Please draw the adapter between a gearmotor and a model-car wheel. A rover has four, so we need 20 a year, all alike.

Take the wheel's seat as datum and measure inboard. The wheel has a pocket for a 12 mm hexagon, 5 mm deep, and outboard of the seat a 5 mm web with a 4.2 mm hole. The motor's shaft is 5 mm with a flat 2 mm from its centre. It ends 13 mm inboard of the seat at the front wheels and 11 mm at the rear ones. The motor's mounting plate lies 27 mm inboard; stay at least 1 mm off it.

Torque is 0.7 N m, 1.3 at peak, in both directions. The wheel carries up to 70 N, 7 mm inboard of the seat. Wheels get changed, motors rarely. Household floors, sometimes damp.

The wheel wants a 12 mm hexagon, so I start from 12 mm hexagon bar: the drive faces come with the stock, and only the ends need turning. Stainless 303 cuts well and needs no plating on damp floors.

The body is 24 mm long, which leaves 3 mm to the mounting plate. A 5 mm bore, reamed 14 deep, takes the shaft over 11 mm at the front and 13 mm at the rear, so one hub serves both.

An M4 set screw, 5 mm from the inner end, bears on the shaft's flat. The wall there is 3.5 mm, five threads, and a 4 mm screw ends flush with the hexagon.

Outboard stands an M4 stud, 12 mm long: 5 for the web, 5 for a lock nut and 2 to spare. A 3 mm relief at its root lets the web sit flat. The wheel comes off with one nut, and the hub stays on the motor.

CAD program (build123d, mm):

```python
"""Wheel hub. Its inner end lies on z = 0 and z points outboard, so the wheel's seat is at z = 24."""

import math
from collections import namedtuple
from functools import cache
from build123d import *

PITCH = {2: 0.4, 3: 0.5, 4: 0.7, 5: 0.8, 6: 1, 8: 1.25, 22: 1}
CLEARANCE = {2: 2.4, 3: 3.4, 4: 4.5, 5: 5.5}
SUNK_HEAD = 2.24                   # ISO 10642 head, times the thread
LEAD_IN = 0.3
MOTOR_SHAFT_D = 5
Y = Vector(0, 1, 0)
Z = Vector(0, 0, 1)
Bore = namedtuple("Bore", "kind d at along depth through")


def blind(kind, d, points, along, depth):
    return [Bore(kind, d, Vector(p), Vector(along), depth, False) for p in points]


def passing(kind, d, points, along, depth):
    return [Bore(kind, d, Vector(p), Vector(along), depth, True) for p in points]


def drill_size(hole):
    """The drill that goes in first."""
    if hole.kind == "tap":
        return round(hole.d - PITCH[hole.d], 1)
    if hole.kind in ("ream", "mouth"):
        return round(hole.d - (0.2 if hole.d < 9 else 0.3), 1)
    return hole.d if hole.kind == "plain" else CLEARANCE[hole.d]


def drill_depth(hole):
    """To the end of the drill's full diameter: a blind tap needs three pitches more, a reamer a millimetre."""
    return hole.depth + (0 if hole.through else {"tap": 3 * PITCH.get(hole.d, 0), "ream": 1}.get(hole.kind, 0))


def mouth_size(hole):
    return {"sunk": SUNK_HEAD * hole.d, "ream": hole.d + 2 * LEAD_IN, "mouth": hole.d + 2 * LEAD_IN}.get(hole.kind)


def revolved(points):
    """The half section of a round piece about z, from (radius, z)."""
    with BuildSketch(Plane.XZ) as half:
        Polygon(*points, align=None)
    return half.sketch


def cut_holes(holes):
    """Cuts a table of holes in the piece that is being built."""
    tools = []
    for hole in holes:
        r = (hole.d if hole.kind in ("tap", "ream", "mouth") else drill_size(hole)) / 2
        core, mouth, deep = drill_size(hole) / 2, (mouth_size(hole) or 2 * r) / 2, drill_depth(hole)
        points = [(0, 0), (mouth, 0), (r, mouth - r), (r, hole.depth)]
        points += [(0, deep)] if hole.through else [(core, hole.depth), (core, deep), (0, deep + core / math.tan(math.radians(59)))]
        section = Face(Wire.make_polygon([(a, 0, b) for a, b in dict.fromkeys(points)]))
        tools.append(Plane(hole.at, z_dir=hole.along) * Solid.revolve(section, 360, Axis.Z))
    add(tools, mode=Mode.SUBTRACT)


def stepped(steps, chamfer=LEAD_IN):
    """The outside of a turned piece as (radius, z), from its (diameter, length) steps; both ends are chamfered."""
    points, z = [], 0
    for d, length in steps:
        points += [(d / 2, z), (d / 2, z + length)]
        z += length
    first, last = points[0][0], points[-1][0]
    return [(first - chamfer, 0), (first, chamfer), *points[1:-1], (last, z - chamfer), (last - chamfer, z)]


def turned(outside):
    return revolved([(0, outside[0][1]), *outside, (0, outside[-1][1])])


HUB_HEX, HUB_L, HUB_STUD_L = 12, 24, 12          # the 12 mm hexagon and M4 stud of model-car wheels
HUB_RELIEF_D, HUB_RELIEF_L, HUB_SCREW_Z = 3, 1.5, 5
HUB_BORE = blind("ream", MOTOR_SHAFT_D, [(0, 0, 0)], Z, 14)
HUB_HOLES = passing("tap", 4, [(0, HUB_HEX / 2, HUB_SCREW_Z)], -Y, 4.6)
HUB_STUD = stepped([(HUB_RELIEF_D, HUB_RELIEF_L), (4, HUB_STUD_L - HUB_RELIEF_L)], 0.5)[2:]


@cache
def make_wheel_hub():
    with BuildPart() as hub:
        with BuildSketch():
            RegularPolygon(HUB_HEX / 2, 6, major_radius=False)
        extrude(amount=HUB_L)
        revolve(turned([(HUB_RELIEF_D / 2, HUB_L), *[(r, HUB_L + z) for r, z in HUB_STUD]]))
        cut_holes(HUB_BORE + HUB_HOLES)
    return hub.part


result = make_wheel_hub()
```
